A quadcopter's motor sits in a clamp mount for 28 mm round, on the end of an arm 450 mm from the aircraft's centre, and its leads run inside the arm and need a bore of at least 22 mm. The arm's inner end stands against a shoulder 120 mm from the centre, bonded with epoxy in a socket bored 28.15 mm and 37 deep, which a 3 mm pin crosses level, 14 mm from the shoulder. The motor pulls up with 75 N, under which the end should move no more than 2 mm, and a landing pushes it down with 60 N; 1,200 arms are needed a year.

Stiffness decides this part. The mount fixes the outside at 28 mm, which leaves the wall to choose. At 1 mm, the 293 mm outside the socket bends 75 × 293³ / (3 × 71,700 × 7,740) = 1.1 mm, which leaves some of the 2 mm for the joint. The bore is 26 mm, and the leads pass above and below the cross pin.

Strength isn't in question: 22 N·m at the socket's mouth gives 40 MPa. The tube is drawn 7075-T6, sawn to 330 mm, which is the 450 less the 120 at the shoulder.

The only hole is for the cross pin, 14 mm from the inner end. It runs level through both walls, so it lies on the neutral axis of the up and down load and costs almost no strength. Chamfers of 0.3 mm on the inner edges of both ends keep the tube from cutting the leads.

The part in CadQuery (millimetres):

```python
"""Arm tube, out along z from its inner end at z = 0; y, along which the pin runs, is level on the aircraft."""

import cadquery as cq

DIAGONAL = 900
BUTT_R = 107  # aircraft's centre to the socket's inner end, from which TUBE_AT and ARM_DOWEL count
ARM_D = 28
ARM_WALL = 1
TUBE_CHAMFER = 0.3
SPRING_PIN_D = 3
TUBE_AT = 13
ARM_DOWEL = (27, 0)
ARM_L = DIAGONAL / 2 - BUTT_R - TUBE_AT

ARM_TUBE_HOLES = [ARM_DOWEL[0] - TUBE_AT]
d = ARM_D
wall = ARM_WALL
length = ARM_L
holes = ARM_TUBE_HOLES

tube = (
    cq.Workplane("XY")
    .circle(d / 2)
    .circle(d / 2 - wall)
    .extrude(length)
    .edges(cq.selectors.RadiusNthSelector(0))
    .chamfer(TUBE_CHAMFER)
)
pins = (
    cq.Workplane("XZ")
    .pushPoints([(0, z) for z in holes])
    .circle(SPRING_PIN_D / 2)
    .extrude(d, both=True)
)

result = tube.cut(pins)
```
